- Holds a pressure-sensitive rubber edge round the front half of a round indoor robot, under its base plate.
- Datum: the robot's axis and the underside of the base plate (518 mm across). Front is −y.
- The rubber edge is bought. Its groove takes a 3 mm rim of 264 mm radius, over 180°.
- A caster swivels through the plate at (0, −193) and sweeps a radius of 58 mm.
- Two screw tips stand 1 mm out of the plate at (±73, −221).
- Two M4 screw tips stand 0.5 mm out of the plate at (143, −182) and (−143, −179).
- Screw heads 10.5 mm across lie on a radius of 228 mm, 25° forward of each side. A cable grommet 14 mm across lies at a radius of 222 mm, 30° to the left of straight ahead.
- Contact at creeping speed: allow 150 N inward at any point.
- Wet floors; hands reach under the rim.
- 300 a year.

The rubber edge fixes a 3 mm rim at 264 mm radius, so a flat half ring does the whole job. It is laser-cut from S235 and powder-coated against the wet floor.

The inner radius is 234 mm: the outer M4 screw tip reaches 233.5 mm, the screw heads 233.3 mm and the grommet 229 mm. That leaves a band 30 mm wide, with six 4.5 mm holes on a 248 mm radius for M4 screws into the base plate.

The caster needs a bite of 61 mm radius, 3 mm clear of its sweep. This leaves a neck only 10 mm wide at the very front, the weakest place. Taken as a straight beam between the nearest screws, 194 mm apart, it sees 150 × 194 / 4 = 7,275 N mm. With 3 × 10² / 6 = 50 mm³, less 0.9 mm³ for the broken edges, that is 148 MPa, under the steel's 235.

Two notches of 7 mm radius clear the screw tips at (±73, −221). The outline's corners are rounded to 2 mm.

The edges of both faces, sharp as the laser leaves them, would cut a hand that reaches under the rim. They are all broken by 0.3 mm before the part is coated.

CAD program (build123d, mm):

```python
"""Bumper carrier. z = 0 is its underside, 3 mm below the underside of the base plate."""

import math
from build123d import *

BASE_D = 530
CLEAR = {3: 3.4, 4: 4.5, 5: 5.5, 6: 6.6, 8: 9, 10: 11}
CASTER_WELL_D = 122
RIM_T, RIM_RADII = 3, (234, 264)  # thickness; inner and outer radius
EDGE_BREAK = 0.3  # on both faces, where a hand reaches under the rim
CASTER_R = 193
CASTER_ANGLES = (270, 53, 127)
CASTER_H = 79
BRIDGE_SPAN = 144
BRIDGE_TURNS = (0, 110, 70)
BLOCK_Y = -238
STAND_W = 172
STAND_LEG = 26
STAND_SCREW = 17


def polar(r, angle):
    return r * math.cos(math.radians(angle)), r * math.sin(math.radians(angle))


def spots(places, points):
    """Points given on each of the placed pieces, as points of the product."""
    return [(place * Pos(*p)).position for place in places for p in points]


def plan(points):
    return [(p.X, p.Y) for p in points]


CASTERS = [polar(CASTER_R, a) for a in CASTER_ANGLES]
BRIDGES = [Pos(x, y, CASTER_H) * Rot(0, 0, turn) for (x, y), turn in zip(CASTERS, BRIDGE_TURNS)]
BRIDGE_HOLES = [(side * BRIDGE_SPAN / 2, 0) for side in (1, -1)]
BRIDGE_SCREWS = plan(spots(BRIDGES, BRIDGE_HOLES))
RIM_SCREWS, REAR_RIM_SCREWS = ([polar(248, middle + side * a) for a in angles for side in (1, -1)] for middle, angles in ((270, (23, 50, 76)), (90, (15, 47))))
STAND_SCREWS = [(side * (STAND_W - STAND_LEG) / 2, BLOCK_Y + STAND_SCREW) for side in (1, -1)]


def holes(d, points):
    with Locations(*points):
        Hole(d / 2)


middle = 270
arc = 180
screws = RIM_SCREWS

with BuildPart() as carrier:
    with BuildSketch() as outline:
        Circle(RIM_RADII[1])
        Circle(RIM_RADII[0], mode=Mode.SUBTRACT)
        Polygon((0, 0), *[polar(BASE_D, middle + k * arc / 2) for k in (-1, 0, 1)], align=None, mode=Mode.INTERSECT)
        with Locations(*CASTERS):
            Circle(CASTER_WELL_D / 2, mode=Mode.SUBTRACT)
        with Locations(*BRIDGE_SCREWS, *STAND_SCREWS):
            Circle(7, mode=Mode.SUBTRACT)  # clears the screws' tips
        fillet(outline.vertices(), 2)
    extrude(amount=RIM_T)
    holes(CLEAR[4], screws)
    chamfer(carrier.faces().filter_by(Axis.Z).edges(), EDGE_BREAK)  # before coating

result = carrier.part
```
